- Eight of these per vehicle, 160 a year, hang the lower skirt plate of a driverless vehicle from the upper one.
- The two plates are parallel, with faces 285.4 mm apart. Both are steel, about 9.5 mm thick.
- Across the plates there is a band 86 mm wide, between their inner edge and the skirt screws' holes.
- Load: someone or something pushes the lower plate sideways with 1 kN, from any direction. Assume one post takes it all.
- Painted frame, indoor use.

A push from any direction asks for a section that is equally stiff both ways, so I take square tube: 38.1 mm with a 4.76 mm wall, in S355. It stands well inside the 86 mm band and leaves room for a weld all round.

Treated as a cantilever from the upper plate, the post sees 1 kN x 285 mm = 0.285 kN m. With its rounded corners the section modulus is 5700 mm³ for a push square to a face, so the stress is 50 MPa. A push along the diagonal is the worst: there the modulus is 4500 mm³ and the stress 63 MPa, still under a fifth of the steel's yield strength of 355 MPa. A flat bar would carry that one way but be weak across it.

The post is simply sawn square to 285.4 mm. It needs no holes, because both ends are welded to the plates and the skirts screw to the plates, not to the post.

The part in FreeCAD (millimetres):

```python
"""Skirt post."""

import FreeCAD as App
import Part
from FreeCAD import Vector

DECK = 520
PLATE = 9.53
DECK_T = 15.88
BEAM_H = 139.7
FRAME_TOP = DECK - DECK_T
FRAME_LOW = FRAME_TOP - BEAM_H
POST, POST_WALL, POST_R = 38.1, 4.763, 7
FLOOR_LOW = 60
FLOOR_TOP = FLOOR_LOW + PLATE


def rounded_bar(length, wide, high, radius):
    """A bar along x, centred on the origin, with its long edges rounded."""
    bar = Part.makeBox(length, wide, high, Vector(-length / 2, -wide / 2, -high / 2))
    long_edges = [e for e in bar.Edges if e.BoundBox.XLength > length / 2]
    return bar.makeFillet(radius, long_edges)


SKIRT_POST = FRAME_LOW - PLATE - FLOOR_TOP
length = SKIRT_POST
wide = POST
high = POST
wall = POST_WALL
radius = POST_R

outer = rounded_bar(length, wide, high, radius)
inner = rounded_bar(length, wide - 2 * wall, high - 2 * wall, radius - wall)

result = outer.cut(inner)
Part.show(result)
```
